- Sets a battery isolator switch back into the side of a driverless vehicle, so that nothing catches the knob in passing.
- Skin: flat painted steel sheet, 3 mm thick, with a 56 mm round hole. The sheet ends 56 mm above the hole's centre. No fasteners may show outside.
- Switch: fits a 22.3 mm hole and has a key 2.8 mm wide that reaches 12.8 mm from the axis. Its thread is 14 mm long and takes a 5 mm nut.
- Knob: 40 mm long, 9 mm wide, 24 mm high over its seat. Fingers must get at both flat sides.
- Load: turning the knob by hand.
- Indoors, 20 a year.

Twenty cups a year do not pay for a mould, so it is printed in PA12 powder, which needs no supports in the recess.

The mouth is 56 mm, flush with the hole in the skin, and narrows to 52 mm at the floor. That leaves about 21 mm beside each flat of the knob for fingers. The recess is 28 mm deep, so the 24 mm knob ends 4 mm below the mouth and 7 mm below the outer skin.

The floor is 4 mm thick. With the 5 mm nut it uses 9 of the thread's 14 mm. A notch 3.4 mm wide, reaching 13.2 mm from the axis, takes the switch's key, so the switch cannot spin when it is turned.

An 88 mm flange lies against the back of the sheet. Its ring of 3,600 mm² is there for adhesive, which keeps screws off the outside, and it stays 12 mm below the sheet's edge.

The part in CadQuery (millimetres):

```python
"""Isolator cup."""

import cadquery as cq

PANEL_HOLE = 22.3  # IEC 60947-5-1 hole for buttons and lamps
ISOLATOR = (-225, 180, 56, 28)
CUP_FLOOR = 4


def make_cup(d, deep):
    """The recess round a switch in the skin. z = 0 is the back of the sheet; +z looks out of the vehicle, and +y is up."""
    r = d / 2
    bottom = -deep - CUP_FLOOR
    profile = (
        cq.Sketch()
        .polygon([
            (PANEL_HOLE / 2, bottom),
            (r + 1, bottom),
            (r + 3, -10),
            (r + 16, -10),
            (r + 16, 0),
            (r, 0),
            (r - 2, -deep),
            (PANEL_HOLE / 2, -deep),
            (PANEL_HOLE / 2, bottom),
        ])
        # both corners at the foot of the wall
        .vertices(cq.selectors.BoxSelector((r - 3, bottom - 1, -1), (r + 2, -deep + 1, 1)))
        .chamfer(2)
        .reset()
    )
    cup = cq.Workplane("XZ").placeSketch(profile).revolve(360, (0, 0, 0), (0, 1, 0))

    # notch for the key of a switch that is turned
    notch = (
        cq.Workplane("XY", origin=(0, 0, bottom))
        .center(0, 13.2 / 2)
        .rect(2 * 1.7, 13.2)
        .extrude(CUP_FLOOR)
    )
    return cup.cut(notch)


result = make_cup(*ISOLATOR[2:])
```
